Two size 35 profile rails guide a router's carriage along the front wall of a welded girder, 4,260 mm long and 520 mm high. Each rail needs a support that lifts it off the wall, so that a ball screw fits between the two.

- Rail axes: 230 mm above and below the girder's middle.
- The rails' feet must lie 68 mm ahead of the wall. The screw drive's base plates need 270 mm of height between the supports.
- The girder isn't straight after welding. A 3 mm layer of cast resin under each rail, 50 mm wide, makes the true seat.
- Each rail is 34 mm wide and has 47 M8 screws at 80 mm pitch, which reach 15 mm into the support.
- Load: up to 3.5 kN at a guide block.
- Two per machine, 80 a year.

Of the 68 mm, the resin takes 3, so the support is 65 mm thick. Solid flat bar gives that height with no hollow under the screws. It is sawn to the girder's 4,260 mm and welded to the wall. Its front stays unmachined, since the resin makes the seat.

The bar is 110 mm high. One along each edge of the wall leaves 520 - 2 x 110 = 300 mm between them, enough for the drive's 270 mm base plates.

Each bar's middle lies 205 mm from the girder's, so the row of holes sits 25 mm off the bar's centre line, toward the outer edge. This sets the rails 460 mm apart and leaves 30 mm from the holes to the edge. The same bar, turned over, serves below.

The 47 holes are tapped M8 and 19 mm deep, for 15 mm of screw. They are drilled after stress relief, so that welding doesn't spoil their pitch.

The part in CadQuery (millimetres):

```python
"""Rail band, drawn as the upper one: z = 0 is the bar's middle, 205 above the girder's; y = 0 is the rail's foot, and the wall lies at y = 68."""

import cadquery as cq

BED = 3
RAIL_PITCH = 80
BRIDGE_RAIL_HOLES = 47
BRIDGE_L = 4260
BRIDGE_H = 520
BAND_H, BAND_T, BRIDGE_RAIL_Z = 110, 65 + BED, 230

band = (
    cq.Workplane("XY", origin=(0, BED, 0))
    .box(BRIDGE_L, BAND_T - BED, BAND_H, centered=(True, False, True))
)
band = (
    band.copyWorkplane(
        cq.Workplane("XZ", origin=(0, BED, BRIDGE_RAIL_Z - (BRIDGE_H - BAND_H) / 2))
    )
    .rarray(RAIL_PITCH, 1, BRIDGE_RAIL_HOLES, 1)
    .hole(8, 19)
)

result = band
```
